The turning top of a drone motor must join shaft, magnet ring and propeller, and cool the coils below it. Heights are measured down from the face on which the propeller hub sits, with four M3 screws at (±6, ±13.2) mm from the axis. The shaft's seat is 10.03 mm in diameter and 8 mm long. Above it a head 14 mm across lies on the same face, inside the hub, and holds this part down against up to 118 N of thrust. A steel ring, 65.6 mm inside and 69 mm outside, carries the magnets and begins 4.5 mm down; the magnets inside it begin 8 mm down. The coils' ends lie between 21.6 and 29.5 mm radius and come up to 6.1 mm below the face; a spring washer 12.6 mm across presses up at 8 mm. It runs at up to 6,200 rpm with 3 N m, from -20 °C to hot, in open air. Annual need: 1,200.

Ring and shaft must run true to each other at 6,200 rpm, so lip and bore are turned in one chucking, from 6061. Milling then adds the rest.

The ring sits on a lip of 65.65 mm, 0.05 mm tight. Aluminium shrinks more than steel, and from 20 to -20 °C the fit loses 65.6 x 11e-6 x 40 = 0.03 mm, so it still grips. Heat tightens it.

The underside is hollowed to 5.5 mm below the hub's face, which leaves 0.6 mm over the coils. A 13 mm boss stays in the middle for the shaft and the spring washer. Six pockets go deeper, to a roof of 1.7 mm, and the 2 mm ribs between them act as a fan. Air leaves through six slots 2 mm high, sawn in the rim. They start 0.8 mm above the lip, so the lip stays unbroken under the ring. The hub's screws find 5.5 mm of thread.

The part in FreeCAD (millimetres):

```python
"""Bell cap. z runs up, and the hub's face lies at z = 44 (BELL_TOP)."""

import FreeCAD as App
import Part
from FreeCAD import Vector

LEAD_IN = 0.5
STATOR_D = 62
STATOR_Z = 21
STATOR_H = 15
AIR_GAP, MAGNET_T = 0.3, 1.5
RING_BORE = STATOR_D + 2 * (AIR_GAP + MAGNET_T)
BELL_D, BELL_Z, BELL_TOP, BELL_BOSS_D = 70, 39.5, 44, 13
RING_GRIP = 0.05  # the flux ring is pressed on an unbroken lip with retaining compound; heat tightens it, and it still grips at -20 C
FAN_POCKETS, FAN_R, FAN_RIB, FAN_EDGE, FAN_ROOF = 6, (18.5, 31.5), 2, 38.5, 42.3
OUTLET_H, OUTLET_R, OUTLET_SAW_D = 2, 29, 25  # the fan's outlets are sawn into the rim, above the lip
SHAFT_D = 10
HUB_SCREWS = [(x, y) for x in (-6, 6) for y in (-13.2, 13.2)]
Z = Vector(0, 0, 1)


def hole(shape, at, along, d, depth, lead_in=0.0):
    """A hole from a point along a direction, its mouth chamfered by lead_in."""
    shape = shape.cut(Part.makeCylinder(d / 2, depth, at, along))
    if lead_in:
        shape = shape.cut(Part.makeCone(d / 2 + lead_in, d / 2 - 0.3, lead_in + 0.3, at, along))
    return shape


def turned(profile):
    """The solid of a profile of (radius, z) about the z axis."""
    points = [Vector(r, 0, z) for r, z in profile]
    face = Part.Face(Part.makePolygon(points + points[:1]))
    return face.revolve(Vector(0, 0, 0), Z, 360)


def tube(d, bore, length):
    return Part.makeCylinder(d / 2, length).cut(Part.makeCylinder(bore / 2, length))


CARRIER_TOP = STATOR_Z + STATOR_H
LIP_R = (RING_BORE + RING_GRIP) / 2
BELL = [(0, CARRIER_TOP), (LIP_R - 0.2, CARRIER_TOP), (LIP_R, CARRIER_TOP + 0.5), (LIP_R, BELL_Z),
        (BELL_D / 2 - 0.3, BELL_Z), (BELL_D / 2, BELL_Z + 0.3), (BELL_D / 2, BELL_TOP - 1), (BELL_D / 2 - 1, BELL_TOP), (0, BELL_TOP)]

cap = turned(BELL)

# room for the coils' ends
cap = cap.cut(tube(2 * FAN_R[1], BELL_BOSS_D, FAN_EDGE - CARRIER_TOP).translated(Vector(0, 0, CARRIER_TOP)))

# the ribs between the pockets draw air over the coils
fan_h = FAN_ROOF - CARRIER_TOP
fan = tube(2 * FAN_R[1], 2 * FAN_R[0], fan_h).translated(Vector(0, 0, CARRIER_TOP))
rib = Part.makeBox(FAN_R[1], FAN_RIB, fan_h, Vector(sum(FAN_R) / 2 - FAN_R[1] / 2, -FAN_RIB / 2, CARRIER_TOP))
for i in range(FAN_POCKETS):
    fan = fan.cut(rib.rotated(Vector(0, 0, 0), Z, i * 360 / FAN_POCKETS))
for pocket in fan.Solids:
    corners = [e for e in pocket.Edges if abs(e.Vertexes[0].Z - e.Vertexes[-1].Z) > fan_h / 2]
    cap = cap.cut(pocket.makeFillet(4.2, corners))

outlet = Part.makeCylinder(OUTLET_SAW_D / 2, OUTLET_H, Vector(OUTLET_R + OUTLET_SAW_D / 2, 0, FAN_ROOF - OUTLET_H))
for i in range(FAN_POCKETS):
    cap = cap.cut(outlet.rotated(Vector(0, 0, 0), Z, (i + 0.5) * 360 / FAN_POCKETS))

cap = hole(cap, Vector(0, 0, BELL_TOP), -Z, SHAFT_D, BELL_TOP, LEAD_IN)
for x, y in HUB_SCREWS:
    cap = hole(cap, Vector(x, y, BELL_TOP), -Z, 3, BELL_TOP)

result = cap.removeSplitter()
Part.show(result)
```
